Between the connector plate of a robot and its cast base we need a seal against dust and splashes. Measure y from the middle of the base and z from the floor.

Plate and seat both cover y ±99, z 7 to 127, with 6 mm corners. The opening in the casting is y ±84, z 22 to 108, with 10 mm corners; socket flanges fill most of it and must stay free. Six M5 screws at y -92, 0 and 92, z 14 and 120, each pass a spacer 8 mm across and 2 mm high. These spacers carry the clamping force and set the gap.

The plate comes off when a harness is changed, and the seal should then be usable again. One per robot makes 300 a year.

The spacers leave a gap of 2 mm, so I cut the seal from 3 mm closed-cell foam and let it be squeezed by a third. That closes the milling marks without bending the plate, and the foam recovers when the plate comes off.

The window equals the casting's opening, 168 x 86 mm, so no foam hangs in front of the sockets. This leaves a band 15 mm wide at the sides and bottom and 19 mm at the top. The tightest place is the middle screw at the bottom: its 8 mm hole leaves 4 mm of foam toward the window and 3 mm toward the outside. That still seals, as nothing but the foam's own squeeze loads it.

Laser cutting needs no die. The foam must then be free of chlorine, so neither neoprene nor nitrile blended with PVC: under the beam these give off hydrogen chloride, which is poisonous and corrodes the machine.

The part in build123d (millimetres):

```python
"""Connector gasket, drawn flat: x is the base's y, y is the height above the floor, and z is the thickness, from the casting outward."""

import math
from collections import namedtuple
from build123d import *

STOCK = 2.5
LEAD_IN, RING_LEAD_IN = 0.8, 0.5  # chamfer at the mouth of every seat, and under an O-ring
PITCH = {3: 0.5, 4: 0.7, 5: 0.8, 6: 1, 8: 1.25, 10: 1.5, 12: 1.75}
CLEAR = {3: 3.4, 4: 4.5, 5: 5.5, 6: 6.6, 8: 9, 10: 11, 12: 13.5}
POINT, TWIST_POINT = math.tan(math.radians(20)), math.tan(math.radians(31))  # the cones of a 140 degree carbide drill and a 118 degree twist drill
Reducer = namedtuple("Reducer", "label ratio seat od spigot body pcd count screw flange back front out carrier bore out_screw out_r spread dowel dowel_r dowel_at pinion spur gear_w grams")
J1_GEAR = Reducer("cycloidal reducer size 80, 81 to 1, 784 N m", 81, 70, 190, 160, 160, 175, 16, 8, 20, 24, 44, 50, 140, 38, 12, 52, 26, (10, 30), 56, (-52, 52), 24, 48, 10, 9300)
J1_MOTOR_Z = 222
J1_SEAT = J1_MOTOR_Z - J1_GEAR.seat
J1_OUT = J1_SEAT - J1_GEAR.out
CARRIER_PILOT = 5  # how deep a carrier sits in its link
LOOP_R, COMB_ANGLE, COMB_SCREWS = 131, -30, 38  # the rolling loop round the waist, and the clamps at both its ends
WAY = {"+X": (1, 0, 0), "-X": (-1, 0, 0), "+Y": (0, 1, 0), "-Y": (0, -1, 0), "+Z": (0, 0, 1), "-Z": (0, 0, -1)}
Round = namedtuple("Round", "x y r")
Cut = namedtuple("Cut", "kind side level at size depth cored pitch turn", defaults=(0, None, Pos()))
CENTRE = [(0, 0)]


def polar(r, angle, centre=(0, 0)):
    return centre[0] + r * math.cos(math.radians(angle)), centre[1] + r * math.sin(math.radians(angle))


def ring(r, count, start=None, centre=(0, 0)):
    return [polar(r, (180 / count if start is None else start) + 360 * k / count, centre) for k in range(count)]


def grid(us, vs):
    return [(u, v) for u in us for v in vs]


def carrier_holes(gear, turn=90):
    """Two groups of three, between the reducer's crankshafts."""
    return [polar(gear.out_r, turn + half + k * gear.spread) for half in (0, 180) for k in (-1, 0, 1)]


def point(side, level, at):
    return {"X": (level, *at), "Y": (at[0], level, at[1]), "Z": (*at, level)}[side[1]]


def facing(side, level, at=(0, 0)):
    """A plane that looks to that side."""
    return Plane(point(side, level, at), x_dir=(0, 1, 0) if side[1] == "X" else (1, 0, 0), z_dir=WAY[side])


def level_of(side, level, out):
    """The level that lies so far out from another."""
    return level + out * (1 if side[0] == "+" else -1)


def outline(*stops):
    """A face whose rim runs anticlockwise past corners (x, y) or (x, y, radius), and round the outside of circles Round(x, y, r)."""
    sizes = [s.r if isinstance(s, Round) else 0 for s in stops]
    runs = []
    for k, stop in enumerate(stops):
        nxt = (k + 1) % len(stops)
        a, b = Vector(*stop[:2]), Vector(*stops[nxt][:2])
        way = (b - a).normalized().rotate(Axis.Z, math.degrees(math.asin((sizes[k] - sizes[nxt]) / (b - a).length)))
        right = Vector(way.Y, -way.X)
        runs.append([a + right * sizes[k], b + right * sizes[nxt], way])
    for k, stop in enumerate(stops):
        if len(stop) == 3 and not sizes[k]:
            back = stop[2] * math.tan(math.radians(runs[k - 1][2].get_angle(runs[k][2])) / 2)
            runs[k - 1][1] -= runs[k - 1][2] * back
            runs[k][0] += runs[k][2] * back
    edges = []
    for (_, last, way), (a, b, _) in zip(runs[-1:] + runs[:-1], runs):
        if (a - last).length > 1e-6:
            edges.append(Edge.make_tangent_arc(last, way, a))
        edges.append(Edge.make_line(a, b))
    face = Face(Wire(edges))
    return face if face.normal_at().Z > 0 else -face


def panel(u0, u1, v0, v1, r=0):
    return outline(*[(u, v, r) if r else (u, v) for u, v in ((u0, v0), (u1, v0), (u1, v1), (u0, v1))])


def slab(face, axis, start, end, draft=0, edge=0):
    """A face, drawn in the other two axes, extruded along an axis; it narrows by the draft, and its far edge may be rounded."""
    way = Vector(0, 0, abs(end - start))
    solid = Solid.extrude_taper(face, way, draft) if draft else Solid.extrude(face, way)
    if edge:
        solid = solid.fillet(edge, solid.faces().sort_by(Axis.Z)[-1].edges())
    if (end > start) == (axis == "Y"):
        solid = solid.mirror(Plane.XY)
    return facing("-Y" if axis == "Y" else "+" + axis, start).location * solid


def spun(section, axis="Z", at=(0, 0)):
    """A section of (radius, level) corners revolved about an axis."""
    return facing("+" + axis, 0, at).location * Solid.revolve(Plane.XZ * outline(*section), 360, Axis.Z)


def rod(r, axis, start, end, at=(0, 0)):
    return Solid.make_cylinder(r, abs(end - start), facing("+" + axis, min(start, end), at))


def tube(bore, outside, start, end):
    return spun([(bore / 2, start), (outside / 2, start), (outside / 2, end), (bore / 2, end)])


def tap_drill(cut):
    return round(cut.size - (cut.pitch or PITCH[cut.size]) + 0.01, 1)


def drilled_depth(cut):
    """A blind tapped or reamed hole is drilled on past its end."""
    return cut.depth + (2.5 * (cut.pitch or PITCH[cut.size]) if cut.kind == "tap" else 0.6 * (cut.kind == "ream"))


def cutter(cut):
    """What one machined feature takes away, with its mouth on z = 0."""
    if cut.kind in ("face", "back face") and isinstance(cut.size, tuple):
        length, width, angle = cut.size
        return slab(panel(-length / 2, length / 2, -width / 2, width / 2, 10), "Z", 0, cut.depth).rotate(Axis.Z, angle)
    r, deep, over = cut.size / 2, drilled_depth(cut), 0.5
    if cut.kind in ("face", "back face"):
        return tube(cut.cored - 2, cut.size, 0, cut.depth) if cut.cored else rod(r, "Z", 0, cut.depth)
    if cut.kind == "step":
        return tube(cut.size, cut.size + 40, -deep, over)
    if cut.kind == "seat":
        return spun([(0, -deep), (r, -deep), (r, -LEAD_IN), (r + LEAD_IN, 0), (0, 0)])
    if cut.kind == "chamfer":
        return spun([(0, -deep), (r, -deep), (r + deep, 0), (0, 0)])
    if cut.kind in ("ring", "back ring"):
        bore = cut.cored / 2
        return spun([(0, -deep - RING_LEAD_IN), (bore, -deep - RING_LEAD_IN), (bore + RING_LEAD_IN, -deep), (r, -deep), (r, 0), (0, 0)])
    if cut.kind in ("drill", "twist drill"):
        return spun([(0, -deep - r * (POINT if cut.kind == "drill" else TWIST_POINT)), (r, -deep), (r, over), (0, over)])
    if cut.kind in ("tap", "ream"):
        core = tap_drill(cut) / 2 if cut.kind == "tap" else r - 0.1
        return spun([(0, -deep - core * POINT), (core, -deep), (core, -cut.depth), (r, -cut.depth), (r, over), (0, over)])
    return rod(r, "Z", -deep, 0 if cut.kind in ("pocket", "groove") else over)


def places(cut, out=0):
    """Where each hole of a feature lies, so far out from its mouth."""
    return [cut.turn * facing(cut.side, level_of(cut.side, cut.level, out), at).location for at in cut.at]


def machine(*lots):
    for cuts in filter(None, lots):
        add([place * cutter(cut) for cut in cuts.values() for place in places(cut)], mode=Mode.SUBTRACT)


def dowel_cut(gear, side, level, turn, centre=(0, 0)):
    """The blind holes for a carrier's dowels."""
    return Cut("ream", side, level, [polar(gear.dowel_r, turn + angle, centre) for angle in gear.dowel_at], gear.dowel[0], gear.dowel[1] / 2 + 0.5)


DRUM_TOP_R = 174
DRUM_INSIDE_R = 163
DRUM_TOP = 170
BASE_FLOOR = 13
DUST_SEAL_D = 335
DUST_SEAL_Z = 163
FOOT_SQUARE = 344
FOOT_H = 26
FOOT_HOLE = 18
FOOT_OUT = FOOT_SQUARE / math.sqrt(2)
LID_X, LID_HALF, LID_Z = (206, 280), 100, 153.5
SHELF_Z = 120  # floor of the battery compartment
BACK_X, BACK_HALF, BACK_Z = 289, 99, (7, 127)  # the connector plate's seat
PEDESTAL_R = 82
PEDESTAL_PLATE = 24
DRAIN_X = -191
DRAIN_Z = 14
DRAIN_RISER_X = -55
STOP_X, STOP_Z, STOP_SIZE, STOP_SCREW_Y, STOP_DOWEL_Y, STOP_DOWEL = 190, 129, (20, 100, 40), 39, 22, (10, 30)  # waist stop block
FLOOR_DOWELS = ring(200, 2, 45)  # put the robot back on its place after a repair
SOLE_RELIEF = (180, 100, 0.8)
BOARD_AT = (243, -18)
BOARD_HOLES = (34, 108)
LEAD_HOLE = (243, 66)
LID_MIDDLE = (sum(LID_X) / 2, 0)
COMB_HOLES = [polar(LOOP_R + way * COMB_SCREWS / 2, COMB_ANGLE) for way in (-1, 1)]
BASE_EARTH = (140, 40)  # the earth screw on the floor
BASE_CUTS = {
    "sole": Cut("face", "-Z", 0, [(45, 0)], (510, 420, 0), STOCK + 0.5),
    "sole reliefs": Cut("face", "-Z", SOLE_RELIEF[2], grid([0], [way * (PEDESTAL_R + 2 + SOLE_RELIEF[1] / 2) for way in (-1, 1)]), (*SOLE_RELIEF[:2], 0), SOLE_RELIEF[2]),
    "floor dowels": Cut("ream", "-Z", 0, FLOOR_DOWELS, 12, 14),
    "carrier screw faces": Cut("face", "-Z", J1_OUT - PEDESTAL_PLATE, carrier_holes(J1_GEAR), 22, STOCK + 0.5),
    "clamp screws": Cut("tap through", "-Z", 0, COMB_HOLES, 5, BASE_FLOOR + 0.5),
    "earth screw": Cut("tap through", "-Z", 0, [BASE_EARTH], 6, BASE_FLOOR + 0.5),
    "anchor holes": Cut("drill", "-Z", 0, ring(FOOT_OUT, 4), FOOT_HOLE, FOOT_H + 1),
    "drum top": Cut("face", "+Z", DRUM_TOP, CENTRE, 2 * DRUM_TOP_R + 4, STOCK + 0.5, 2 * DRUM_INSIDE_R),
    "dust seal seat": Cut("step", "+Z", DRUM_TOP, CENTRE, DUST_SEAL_D, DRUM_TOP - DUST_SEAL_Z),
    "pedestal top": Cut("face", "+Z", J1_OUT + CARRIER_PILOT, CENTRE, 2 * PEDESTAL_R + 4, STOCK + 0.5),
    "carrier seat": Cut("seat", "+Z", J1_OUT + CARRIER_PILOT, CENTRE, J1_GEAR.carrier, CARRIER_PILOT),
    "pinion room": Cut("pocket", "+Z", J1_OUT, CENTRE, 30, 6),
    "carrier screws": Cut("drill", "+Z", J1_OUT, carrier_holes(J1_GEAR), CLEAR[12], PEDESTAL_PLATE + 1),
    "carrier dowels": dowel_cut(J1_GEAR, "+Z", J1_OUT, -90),
    "drain riser": Cut("drill", "+Z", J1_OUT, [(DRAIN_RISER_X, 0)], 9, J1_OUT - DRAIN_Z),
    "foot faces": Cut("face", "+Z", FOOT_H - 2, ring(FOOT_OUT, 4), 34, 5),
    "lid face": Cut("face", "+Z", LID_Z, [LID_MIDDLE], (LID_X[1] - LID_X[0] + 8, 2 * LID_HALF + 8, 0), STOCK + 0.5),
    "lid screws": Cut("tap", "+Z", LID_Z, grid((LID_X[0] + 7, LID_X[1] - 7), (7 - LID_HALF, LID_HALF - 7)), 4, 10),
    "board faces": Cut("face", "+Z", SHELF_Z + 2, grid(*[(c - p / 2, c + p / 2) for c, p in zip(BOARD_AT, BOARD_HOLES)]), 14, STOCK + 0.5),
    "board posts": Cut("tap", "+Z", SHELF_Z + 2, grid(*[(c - p / 2, c + p / 2) for c, p in zip(BOARD_AT, BOARD_HOLES)]), 3, 7),
    "gland face": Cut("face", "+Z", SHELF_Z + 2, [LEAD_HOLE], 22, STOCK + 0.5),
    "gland": Cut("tap through", "+Z", SHELF_Z + 2, [LEAD_HOLE], 12, 20, pitch=1.5),
    "stop face": Cut("face", "+Z", STOP_Z, [(STOP_X, 0)], (STOP_SIZE[0] + 4, STOP_SIZE[1] + 20, 0), STOCK + 0.5),
    "stop screws": Cut("tap", "+Z", STOP_Z, grid([STOP_X], (-STOP_SCREW_Y, STOP_SCREW_Y)), 8, 18),
    "stop dowels": Cut("ream", "+Z", STOP_Z, grid([STOP_X], (-STOP_DOWEL_Y, STOP_DOWEL_Y)), STOP_DOWEL[0] - 0.02, STOP_DOWEL[1] / 2 + 0.5),  # P7
    "back face": Cut("face", "+X", BACK_X, [(0, sum(BACK_Z) / 2)], (2 * BACK_HALF + 10, BACK_Z[1] - BACK_Z[0] + 10, 0), STOCK + 0.5),
    "back screws": Cut("tap", "+X", BACK_X, grid((7 - BACK_HALF, 0, BACK_HALF - 7), (BACK_Z[0] + 7, BACK_Z[1] - 7)), 5, 10),
    "drain face": Cut("face", "-X", DRAIN_X, [(0, DRAIN_Z - 3)], (44, 44, 0), STOCK + 0.5),
    "drain": Cut("twist drill", "-X", DRAIN_X, [(0, DRAIN_Z)], 12.5, DRAIN_RISER_X - DRAIN_X + 2),
    "drain plug": Cut("tap", "-X", DRAIN_X, [(0, DRAIN_Z)], 14, 15, pitch=1.5),
}
GASKET_T = 3
SPACER_OD = {4: 7, 5: 8}


def with_holes(face, *groups):
    """A plate's outline less its holes, given as (diameter, places)."""
    with BuildSketch() as sketch:
        add(face)
        for d, spots in groups:
            with Locations(*spots):
                Circle(d / 2, mode=Mode.SUBTRACT)
    return sketch.sketch.face()


def back_rim(holes=CLEAR[5]):
    return with_holes(panel(-BACK_HALF, BACK_HALF, *BACK_Z, 6), (holes, BASE_CUTS["back screws"].at))


def back_gasket_outline():
    return (back_rim(SPACER_OD[5]) - panel(15 - BACK_HALF, BACK_HALF - 15, BACK_Z[0] + 15, BACK_Z[1] - 19, 10)).face()


face = back_gasket_outline()
thickness = GASKET_T
cuts = None

with BuildPart() as piece:
    extrude(face, thickness, dir=(0, 0, 1))
    machine(cuts)

result = piece.part
```
